Design the sole at the tip of an outrigger leg. It spreads the leg's load into a replaceable rubber pad.

The leg ends in two upright steel plates, each 6 mm thick and 117 mm long, 130 mm apart inside. They are cut level, and the sole goes under them for good. The pad comes with a steel insert of 138 × 152 × 5 mm, its longer side across the two plates. It has four 11 mm holes at ±45 mm along the leg plates and ±38 mm across them, measured from the insert's centre. M10 × 16 screws go in from below.

One foot can carry 8 kN, and it may stand on a single stone. Fitters change pads on site, in mud. We need 600 a year.

The hard case is the stone under the middle. The sole then bends between the leg plates: 8 kN × 130 / 4 = 260 N m. A section 150 mm wide and 12 mm thick has 3,600 mm³, so the stress is 72 MPa. S355 carries that easily.

The 12 mm also serves the screws. They reach 11 mm past the insert, so they thread fully into the plate and stay inside it. The four M10 threads are in the plate itself, and a fitter needs no nuts inside the leg.

The outline is 150 × 164 mm with 22 mm corners. It stands 11 mm outside each leg plate, which leaves a ledge for the outer weld, and it covers the insert with 6 mm to spare all round. The piece is flat, so it is laser-cut and tapped before it is welded to the leg.

The part in CadQuery (millimetres):

```python
"""Foot plate."""

import cadquery as cq

FOOT_SIZE = (150, 164)
FOOT_T = 12
PAD_SCREWS = [(x, y) for x in (-45, 45) for y in (-38, 38)]


result = (
    cq.Workplane("XY")
    .rect(*FOOT_SIZE)
    .extrude(FOOT_T)
    .edges("|Z")
    .fillet(22)
    .faces(">Z")
    .workplane(origin=(0, 0, FOOT_T))
    .pushPoints(PAD_SCREWS)
    .hole(10)
)
```
